Six rollers guide the lift carriage in the mast, and each needs an axle on its carriage cheek. That makes 1,200 axles a year for 200 trucks.

Use the cheek's outer face as datum. The cheek is 20 mm of weldable steel, with seats bored to 35 mm. The mast channel lies outside, from 3 mm to its wall at 41. The roller's tread is 33 wide and must run wholly inside. Its hub has a 35 mm blind bore, 28 deep, and the tread starts 1 mm beyond the hub's face.

At the hub's closed end sits a small thrust roller. An M10 screw, 70 long, must push it outward and be set from inside the cheek, where about 30 mm is free.

The roller presses sideways with up to 15.6 kN. The axle must never work loose.

The stub is turned from S355, because it is pressed into the cheek and then welded, and a harder steel would weld badly.

A collar 48 mm across and 4 thick stops it on the cheek's outer face and sets the roller's tread at 5 to 38 mm, inside the channel. The spigot is 35.04 mm for a press fit. It stands 12 mm out of the cheek's inner face to give a 10 mm fillet weld its leg.

The journal is 35.02 mm and 26 long, 2 short of the hub's floor, so the screw and not the stub meets the thrust roller. The bore is M10 for its inner 20 mm and 11 mm clear beyond.

The roller's force acts 21.5 mm from the cheek: 15.6 kN x 21.5 / 4,170 mm3 = 80 MPa.

The part in FreeCAD (millimetres):

```python
"""Guide stub. Pressed through its cheek from outside, it stands out inside for a 10 mm fillet; carries a combined roller, whose side play a screw through it sets."""

import math
import FreeCAD as App
import Part
from FreeCAD import Vector

PRESS = 0.04
SEAT_FIT = 0.01
GUIDE_BORE = 35
GUIDE_CHEEK_T = 20
GUIDE_STUB_D = 35
GUIDE_PROUD = 12
GUIDE_COLLAR = (48, 4)
GUIDE_JOURNAL = 26
GUIDE_THREAD = 20
GUIDE_BACK = -GUIDE_CHEEK_T - GUIDE_PROUD
PASS = {3: 3.4, 4: 4.5, 5: 5.5, 6: 6.6, 8: 9, 10: 11, 12: 13.5, 16: 17.5}


def tan(degrees):
    return math.tan(math.radians(degrees))


def turned(profile):
    """Revolves an outline of (radius, height) about the Z axis."""
    points = [Vector(radius, 0, height) for radius, height in profile]
    section = Part.Face(Part.makePolygon(points + points[:1]))
    return section.revolve(Vector(0, 0, 0), Vector(0, 0, 1), 360)


r, journal, tip, step = (GUIDE_STUB_D + PRESS) / 2, (GUIDE_BORE + 2 * SEAT_FIT) / 2, GUIDE_COLLAR[1] + GUIDE_JOURNAL, GUIDE_BACK + GUIDE_THREAD
part = turned([(5, GUIDE_BACK), (r - 1, GUIDE_BACK), (r, GUIDE_BACK + 1), (r, 0), (GUIDE_COLLAR[0] / 2, 0), (GUIDE_COLLAR[0] / 2, GUIDE_COLLAR[1]),
               (journal, GUIDE_COLLAR[1]), (journal, tip - 1), (journal - 1, tip), (PASS[10] / 2, tip), (PASS[10] / 2, step), (5, step - (PASS[10] / 2 - 5) * tan(20))])

result = part
Part.show(result)
```
